Job: hold the outer race of a robot joint's output bearing in its housing, and carry the output's lip seal. Measure from the race's outer face, outward along the axis. The housing bore is 130 mm and its end face lies at 4. That face has eight M6 threads on a 145 mm circle, and an O-ring (133 × 1.5) whose groove is cut for a 0.2 mm gap. The race has 0.8 mm chamfers and may be touched only outside 118 mm. The seal, 100 × 120 × 12, sits between 7.5 and 19.5 on a 100 mm shaft. Nothing may pass 22 outward, where the next link turns, or exceed the housing's width of 170 mm. The screws pull up to 88 kN together. Fitters must get the part off after years in coolant splash. Weight counts. 400 a year.

The screws' pull must reach the race, not the housing's face. A pilot of 129.9 mm enters the bore and bears on the race, while the flange stops 0.2 mm short of the housing. The contact runs from 118 to 128.4 mm, so the pressure is 88 kN / 2,010 mm² = 44 MPa. 6061 aluminium carries that and keeps the ring light.

It is turned from hollow bar, then drilled. The seal's 120 mm bore is open to the outside, so the seal can be changed with the ring in place. A lip of 116 mm behind it stops the seal.

The flange is 15.8 mm thick and 169 mm across. Counterbores 8.5 mm deep sink the M6 heads and leave 7.3 mm under them. Two M6 threads run through the flange on the same circle; screws driven into them push the ring off.

CAD program (CadQuery, mm):

```python
"""Retainer ring. z = 0 is its outer face and z runs inward, so the race's outer face, the brief's datum, lies at z = 20.

RING_Z, BASE_Z and MAIN_Z are heights on the joint's axis. They run inward too, with the race's outer face at 26.
"""

import cadquery as cq

CLEAR = {4: 4.5, 5: 5.5, 6: 6.6}
EDGE = 0.5  # lead-in and broken edge
RING_PLAY = 0.1  # off the retainer ring's pilot
HOLE_EDGE = 0.3  # countersink at the mouth of a hole
RING_Z = 6
BASE_Z = 22  # the housing's machined end
MAIN_OD = 130
MAIN_Z = 26
CLAMP_GAP = 0.2  # the pilot bears on the race, and the flange stands this far off the housing
OUTPUT_SEAL = (100, 120, 12)  # DIN 3760: shaft, bore, width
RING_D, RING_CHAMFER, RING_PCD, RING_SCREWS = 169, 2.5, 145, 8
RING_CBORE, CBORE_D = 8.5, 11
RING_LIP_D = 116  # behind the seal

OUTPUT_SEAL_Z = RING_Z + EDGE
RING_T = BASE_Z - CLAMP_GAP - RING_Z

height = MAIN_Z - RING_Z
seal_end = OUTPUT_SEAL_Z + OUTPUT_SEAL[2] - RING_Z
bore_r = OUTPUT_SEAL[1] / 2
rim_r = RING_D / 2
pilot_r = (MAIN_OD - RING_PLAY) / 2
lip_r = RING_LIP_D / 2

# Lathe section as (radius, z)
ring = (
    cq.Workplane("XZ")
    .polyline([
        (bore_r, EDGE), (bore_r + EDGE, 0),
        (rim_r - RING_CHAMFER, 0), (rim_r, RING_CHAMFER),
        (rim_r, RING_T - EDGE), (rim_r - EDGE, RING_T),
        (pilot_r, RING_T),
        (pilot_r, height - EDGE), (pilot_r - EDGE, height),
        (lip_r + 1, height), (lip_r, height - 1),
        (lip_r, seal_end), (bore_r, seal_end),
    ])
    .close()
    .revolve(360, (0, 0, 0), (0, 1, 0))
)

# Counterbored clearance holes for M6 cap screws
ring = (
    ring.faces("<Z").workplane(origin=(0, 0, 0))
    .polarArray(RING_PCD / 2, 180 / RING_SCREWS, 360, RING_SCREWS)
    .cboreHole(CLEAR[6], CBORE_D, RING_CBORE)
)

# M6 threads: two screws in these push the ring off
ring = (
    ring.faces("<Z").workplane(origin=(0, 0, 0))
    .polarArray(RING_PCD / 2, 0, 360, 2)
    .hole(6)
)

# Countersinks at the mouths of all the holes
ring = (
    ring.faces("<Z").edges("%CIRCLE")
    .filter(lambda e: e.radius() < CBORE_D)
    .chamfer(HOLE_EDGE)
)

result = ring
```
